A child's chair has a seat of separate boards, and this is the middle one. It bridges two side rails, 20 mm wide with flat tops, whose centrelines are 264 mm apart here. A screw goes down into each centreline, at x = ±132: 3.5 mm thick, with a 90° head 7 mm across. The datum is the midpoint between the screws, with y rearward.

The neighbouring boards have straight edges at y = -31 and y = 31. Fingers must not pass between boards, so gaps stay under 7 mm all year. Room humidity runs from 30 to 60%, about five points of wood moisture. The seat's sides are arcs of 1,000 mm radius, 330 mm apart at their widest, at y = -33.5.

In the worst case an adult's whole 1,000 N bears on the middle of this board. We need 2,000 a year.

Strength along the span decides this board. With 1,000 N in the middle of 264 mm, the moment is 66 N m. Beech 52 mm wide and 12 mm thick, with the grain along its length, then sees about 55 MPa, roughly half its strength.

A width of 52 mm leaves 5 mm to each neighbour. Beech moves about 0.3% across the grain for each point of moisture, or 0.8 mm here, so a gap opens to about 5.8 mm in dry air. A single screw at each end lets that movement happen.

The outline is routed from planed board, with straight front and rear edges and ends on the seat's arcs. Corners are rounded to 5 mm, upper edges to 4 mm and lower edges to 2 mm. The 4 mm screw holes are countersunk to 10 mm, which puts the heads 1.5 mm below the surface. They lie about 32 mm from the ends, where the wood is less likely to split.

The part in OpenSCAD (millimetres):

```openscad
// Middle seat slat.

$fn = 96;

LEFT = -1;
RIGHT = 1;
FRONT_PITCH = 280;  // between the front legs' axes
TOE = 2;  // degrees that each side frame turns in toward the back
SIDE_RAIL_INSET = 4;  // from the axes of leg and post, to lie under the screws
SEAT_W = 330;
SEAT_WIDEST_Y = 80;
SEAT_SIDE_R = 1000;
SLAT_T = 12;
SLAT_GAP = 5;  // stays under a finger's 7 when the slats dry and shrink
SLAT_PITCH = 57;
FIRST_GAP_Y = 28;
SLAT_CORNER_R = 5;
SLAT_TOP_R = 4;
SLAT_UNDER_R = 2;
CLEARANCE_D = 4;
COUNTERSINK_D = 10;

n = 2;  // seat slat, from 0 at the front
GAP_Y = [for (k = [n - 1, n]) FIRST_GAP_Y + k * SLAT_PITCH];  // before and behind the slat
SCREW_Y = GAP_Y[0] + SLAT_PITCH / 2;

SIDE_STEPS = 16;  // segments along each curved side
eps = 0.001;

// From the chair's middle to a side stretcher's axis.
function side_x(y) = FRONT_PITCH / 2 - y * tan(TOE);

// From the chair's middle to a row of screws, and to the middle of the side rail under it.
function screw_x(y) = side_x(y) - SIDE_RAIL_INSET / cos(TOE);

// From the chair's middle to the seat's curved side.
function seat_x(y) =
    SEAT_W / 2 - SEAT_SIDE_R + sqrt(pow(SEAT_SIDE_R, 2) - pow(y - SEAT_WIDEST_Y, 2));

function side_point(side, y) = [side * seat_x(y), y - SCREW_Y];

// The slat about the middle between its screws, with round corners, drawn in by inset.
module slat_outline(inset = 0) {
    front = GAP_Y[0] + SLAT_GAP / 2;
    rear = GAP_Y[1] - SLAT_GAP / 2;
    step = (rear - front) / SIDE_STEPS;

    offset(r = SLAT_CORNER_R - inset)
        offset(delta = -SLAT_CORNER_R)
            polygon([
                for (i = [0 : SIDE_STEPS]) side_point(RIGHT, front + i * step),
                for (i = [0 : SIDE_STEPS]) side_point(LEFT, rear - i * step)
            ]);
}

// The slat is convex, so a hull over thin layers rounds its edges.
module slat_body() {
    hull()
        for (a = [0 : 360 / $fn : 90]) {
            translate([0, 0, SLAT_T - SLAT_TOP_R * (1 - sin(a)) - eps])
                linear_extrude(eps)
                    slat_outline(SLAT_TOP_R * (1 - cos(a)));
            translate([0, 0, SLAT_UNDER_R * (1 - sin(a))])
                linear_extrude(eps)
                    slat_outline(SLAT_UNDER_R * (1 - cos(a)));
        }
}

module screw_hole() {
    translate([0, 0, -1])
        cylinder(d = CLEARANCE_D, h = SLAT_T + 2);
    // 90 degree countersink
    translate([0, 0, SLAT_T - COUNTERSINK_D / 2])
        cylinder(r1 = 0, r2 = COUNTERSINK_D / 2 + eps, h = COUNTERSINK_D / 2 + eps);
}

difference() {
    slat_body();
    for (side = [LEFT, RIGHT])
        translate([side * screw_x(SCREW_Y), 0, 0])
            screw_hole();
}
```
